Two 6001 bearings (12 x 28 x 8 mm) sit in one plain 28 mm bore of a drone motor, 11 mm apart, the upper one against a shoulder, and something must keep their outer rings at that distance. The rotor's lift, 205 N at most, reaches the lower bearing's inner ring from below and has to pass by way of the outer rings to the shoulder. Each outer ring's end face begins at 23 mm diameter; the inner rings, 17.1 mm across, turn at up to 4,100 rpm and must touch nothing. The yearly need is 4,000.

A plain ring does this: 11 mm long to match the gap, with square ends. It is turned from 6061 bar and tumbled to remove burrs. It needs no coating inside a closed bore.

The outside is 27.9 mm, so it drops into the 28 mm bore by hand yet stays centred. The inside is 24 mm, just outside the start of the outer rings' faces, and 3.4 mm clear of the turning inner rings all round.

That leaves a wall of 1.95 mm and an area of 159 mm². The full 205 N presses it with only 1.3 MPa, so strength doesn't decide the wall; the bearing faces do.

The model, in CadQuery:

```python
"""Bearing spacer."""

import cadquery as cq

MOUNT_TOP = 23
BEARING_D = 28
BEARING_W = 8
UPPER_BEARING = 42

SPACER = (BEARING_D - 0.1, 24, UPPER_BEARING - MOUNT_TOP - BEARING_W)

outer, bore, height = SPACER

result = cq.Workplane("XY").circle(outer / 2).circle(bore / 2).extrude(height)
```
